- Target that tells a robot's carriage it has reached an end of its travel; one at each end, the same piece at both.
- Datum: the upright back face of the beam, at its top edge, with x along the beam.
- Fixing points: two M5 threads at x 0, 45 and 23 mm below the edge.
- Sensor: inductive, with an 18 × 18 mm face and 5 mm range on steel. Its face travels 3 mm inside the plane of the beam's back, centred 43 mm above the edge. It must trip at x 15 at one end and x 35 at the other. Past these points the carriage can overrun by 30.5 mm and 37.5 mm, in that order, before its dead stops hold it.
- In the way: at one end, a bracket on the same face covers x 17 to 41, from 25 mm below the edge downward. At the other end, a cable duct on this face has a cut-out that leaves x -13 to 38 free, down to 55 mm below the edge. A floor plate passes 53 mm above the edge.
- No load but vibration. 600 a year.

The sensor reads steel, so the flag is steel: 4 mm S235, laser-cut and zinc-plated. It stays flat, because the beam's back face already puts it 3 mm from the sensor, inside the 5 mm range. No bend means no bending error in that gap.

A straight strip would not do. Its foot has to stand at x 0, but the trip points are at 15 and 35, and the bracket blocks the face between them lower down. I step the strip 25 mm sideways just above the bracket. The upper part then covers exactly x 15 to 35, so its two edges are the two trip points and one piece serves both ends. The price is that the tongue holds the signal for only about 20 mm of overrun: with the carriage against either dead stop, the sensor is 10.5 or 17.5 mm beyond the tongue and off again. A wider tongue would cure one end and trip too early at the other, within the travel. So I ask the controller's programmer to latch the first trip and keep it, through a restart too, until the carriage is back within its travel. At the traverse's full 1200 mm/s the tongue is past in 17 ms, so the input has to be read every 5 ms.

The tongue is 20 mm wide, a little more than the sensor's face. It ends 50 mm above the beam's edge, 3 mm under the passing floor plate. Two 5.5 mm holes leave some play for setting.

The part in CadQuery (millimetres):

```python
"""Switch flag. The steel target of the traverse's limit switch at each end of the range.
The origin is the lower screw's centre on the beam's back face, 45 below the top edge; x points up, y along the beam (the brief's x), z away from the beam."""

import cadquery as cq

CLEAR = {3: 3.4, 4: 4.5, 5: 5.5, 6: 6.6, 8: 9, 10: 11, 12: 13.5, 20: 22}  # ISO 273, medium
BRACKET_T = 4
END_FLAG_JOG = 25
FLAG_SCREWS = [(0, 0), (22, 0)]
FLAG_L = 95

near, far = END_FLAG_JOG - 10, END_FLAG_JOG + 10

result = (
    cq.Workplane("XY")
    .polyline([(-7, -10), (45, -10), (60, near), (FLAG_L, near), (FLAG_L, far), (38, far), (23, 10), (-7, 10)])
    .close()
    .extrude(BRACKET_T)
    .edges("|Z")
    .fillet(3)
    .faces(">Z")
    .workplane(origin=(0, 0, 0))
    .pushPoints(FLAG_SCREWS)
    .hole(CLEAR[5])
)
```
